- Covers the screws where a robot's upper arm tube meets a joint, and comes out of the way when a fitter needs them.
- Heights from the joint's face, which is Ø117 and must not be scraped.
- A flange, Ø113 and 9 mm high, lies on that face; its upper edge has a 2 mm chamfer. Ten M4 screws are sunk in its top on a Ø98 circle.
- From the flange rises a painted tube, Ø90, at least 200 mm of it free. Four M4 screws are sunk in it at 17 mm.
- Loads: its own weight in any position, and knocks from a welding hose.
- Spatter and dust.
- 800 a year.

A split cover would be the obvious way to reach the screws, but the tube is long and plain, so a whole ring can simply slide along it. It goes on before the flange does and stays there for life.

I turn it from thick 6061 tube. The lower band, Ø119, fits over the flange with a Ø113.04 bore. Inside, a taper comes to rest on the flange's chamfer, which keeps the lower edge 0.6 mm off the joint's face.

Above the band the ring tapers from Ø119 to Ø96 and ends at 26 mm, 9 mm past the middle of the tube's screws. Its neck is Ø92, so it passes the paint with 1 mm all round.

Two M3 set screws, 90° apart and 4.5 mm up, grip the flange's rim. They carry little more than the ring's weight, and a fitter frees it with one key.

The part in OpenSCAD (millimetres):

```openscad
// Collar.

$fn = 240;

SLIP = 0.04;
LEAD_IN = 0.5;
EDGE = 0.3;
FLANGE_T = 9;
ARM_D = 90;
ARM_FLANGE_D = 113;
COLLAR_H = 26;
COLLAR_BAND = 9;
COLLAR_D = 119;
COLLAR_TOP_D = 96;
COLLAR_GAP = 0.6;
COLLAR_SCREW_Z = 4.5;
eps = 0.01;


// A hole that goes one way only, into the face at the current place.
module sunk(d, depth) {
    translate([0, 0, -depth])
        cylinder(d = d, h = depth + eps);
}


module collar_outline() {
    seat = (ARM_FLANGE_D + SLIP) / 2;
    neck = ARM_D / 2 + 1;
    polygon([
        [seat, COLLAR_GAP + LEAD_IN],
        [seat + LEAD_IN, COLLAR_GAP],
        [COLLAR_D / 2 - EDGE, COLLAR_GAP],
        [COLLAR_D / 2, COLLAR_GAP + EDGE],
        [COLLAR_D / 2, COLLAR_BAND],
        [COLLAR_TOP_D / 2, COLLAR_H],
        [neck + EDGE, COLLAR_H],
        [neck, COLLAR_H - EDGE],
        [neck, COLLAR_H - 4],
        [seat - 2, FLANGE_T + 1],
        [seat - 2, FLANGE_T],
        [seat, FLANGE_T - 2]
    ]);
}


module collar_screw_spots() {
    for (angle = [135, 225])
        rotate([0, 0, angle])
            translate([COLLAR_D / 2, 0, COLLAR_SCREW_Z])
                rotate([0, 90, 0])
                    children();
}


difference() {
    rotate_extrude() collar_outline();
    collar_screw_spots() sunk(3, 5);
}
```
